The rim carries a hollow rubber tyre, 76 mm across, on a small off-road robot. Its datum is the wheel's mid-plane, outward positive.

It is driven by a brass hexagon, 12 mm across flats, that comes from inboard and ends at the mid-plane. A nose 6 mm in diameter goes on for 2 mm. An M4 screw with a head 8 mm across and 3.1 mm high is tightened on the nose and keeps the rim from sliding off. The tyre's beads need a seat 50 mm in diameter and 25.6 mm wide, with a lip at each side. Screw heads on the motor's bracket begin 16.6 mm inboard of the mid-plane.

The wheel carries 13 N and up to 0.49 N m, and hits stones. It is the most visible part, and should look like a spoked car wheel in red. Quantity: 30,000 a year.

At 30,000 a year a spoked wheel belongs in an injection mould. ABS is tough enough for knocks and takes paint well.

The mould parts at the spokes' backs, in the mid-plane, and the barrel opens by 1 degree each way from there. The bead seat between the 53 mm lips can't be drawn in that direction, so two slides form it. The barrel is 28.6 mm wide, ends 2.3 mm short of the bracket's screw heads, and has a 2.2 mm wall at the middle.

Ten spokes, measured at their backs, widen from 1.2 mm at the hub's centre line to 2.75 mm at the barrel's inside and are dished inward to the hub. Between them the outer lip is stepped down.

The hexagon socket is 12.25 mm across and 5 mm deep, inside a 17 mm boss. Its floor is a 2 mm web with a 6.2 mm hole for the nose. A recess 8.8 mm across takes the screw's head.

The part in FreeCAD (millimetres):

```python
"""Rim. The origin is the floor of the hexagon socket, level with the spokes' backs; +z is outward."""

import math
import FreeCAD as App
import Part
from FreeCAD import Vector

HEX_AF = 12
NOSE_D = 6  # the coupling's nose passes the rim's web, so that the wheel screw is tightened on brass
RIM_R, RIM_HALF, RIM_WALL, LIP_R, LIP_T, LIP_ROUND = 25, 14.3, 2.2, 26.5, 1.5, 0.7
LEDGE_R = 24  # the outer lip is stepped down between the spokes
HUB_R, HUB_FACE, HUB_RECESS_R, HUB_WEB, SOCKET_R, SOCKET_L, SOCKET_PLAY, WHEEL_BORE = 6.2, 5, 4.4, 2, 8.5, 5, 0.25, NOSE_D + 0.2
SPOKES, SPOKE_W, SPOKE_TOP = 10, (1.2, 2.9), [(5.5, 4.4), (15, 10.4), (24.5, 13.8)]
DRAFT = 1

lean, seat, inside = math.tan(math.radians(DRAFT)), RIM_HALF - LIP_T, RIM_R - RIM_WALL
mouth = inside + lean * RIM_HALF
axis = Vector(0, 0, 1)


def revolved(points):
    """Solid of revolution about z from (radius, z) points."""
    corners = [Vector(r, 0, z) for r, z in points]
    return Part.Face(Part.makePolygon(corners + corners[:1])).revolve(Vector(0, 0, 0), axis, 360)


def spoke_outline(inset, z):
    """The spoke's outline at height z, each flank moved in by inset."""
    flank = inset * math.hypot(1, (SPOKE_W[1] - SPOKE_W[0]) / 2 / RIM_R)
    inner, outer = SPOKE_W[0] / 2 - flank, SPOKE_W[1] / 2 - flank
    return Part.makePolygon([Vector(-inner, 0, z), Vector(inner, 0, z), Vector(outer, RIM_R, z),
                             Vector(-outer, RIM_R, z), Vector(-inner, 0, z)])


def hexagon(flat_r, z):
    """Hexagon with a corner on +x; flat_r is the radius to a flat."""
    r = flat_r / math.cos(math.radians(30))
    corners = [Vector(r * math.cos(math.radians(60 * i)), r * math.sin(math.radians(60 * i)), z) for i in range(6)]
    return Part.makePolygon(corners + corners[:1])


spoke = Part.makeLoft([spoke_outline(0, 0), spoke_outline(lean * RIM_HALF, RIM_HALF)], True, True)
# dished from the lip down to the hub
start, middle, end = [Vector(-SPOKE_W[1], y, z) for y, z in SPOKE_TOP]
top = Part.Arc(start, middle, end).toShape()
sides = Part.makePolygon([end, Vector(end.x, end.y, 0), Vector(start.x, start.y, 0), start])
dish = Part.Face(Part.Wire([top] + sides.Edges)).extrude(Vector(2 * SPOKE_W[1], 0, 0))
spoke = spoke.common(dish)

# barrel with a lip at each end, and the hub
barrel = revolved([(inside, 0), (mouth, -RIM_HALF), (LIP_R, -RIM_HALF), (LIP_R, -seat - 0.1), (RIM_R, -seat), (RIM_R, seat),
                   (LIP_R, seat + 0.1), (LIP_R, RIM_HALF), (LEDGE_R + 0.1, RIM_HALF), (LEDGE_R, seat), (inside + lean * seat, seat)])
barrel = barrel.makeFillet(LIP_ROUND, [e for e in barrel.Edges
                                       if isinstance(e.Curve, Part.Circle) and abs(e.CenterOfMass.z - RIM_HALF) < 0.01])
hub = revolved([(WHEEL_BORE / 2, -SOCKET_L), (SOCKET_R - lean * SOCKET_L, -SOCKET_L), (SOCKET_R, 0), (SOCKET_R - 0.1, 0.7), (HUB_R + 0.1, HUB_WEB), (HUB_R, HUB_FACE),
                (HUB_RECESS_R + 0.1, HUB_FACE), (HUB_RECESS_R, HUB_WEB), (WHEEL_BORE / 2, HUB_WEB)])

spokes = [spoke.rotated(Vector(0, 0, 0), axis, i * 360 / SPOKES) for i in range(SPOKES)]
rim = barrel.multiFuse([hub] + spokes).removeSplitter()

# 12 mm wheel hexagon
flat_r = (HEX_AF + SOCKET_PLAY) / 2
socket = Part.makeLoft([hexagon(flat_r, -SOCKET_L),
                        hexagon(flat_r - SOCKET_L * math.tan(math.radians(DRAFT / 2)), 0)], True, True)
rim = rim.cut(socket).removeSplitter()

result = rim
Part.show(result)
```
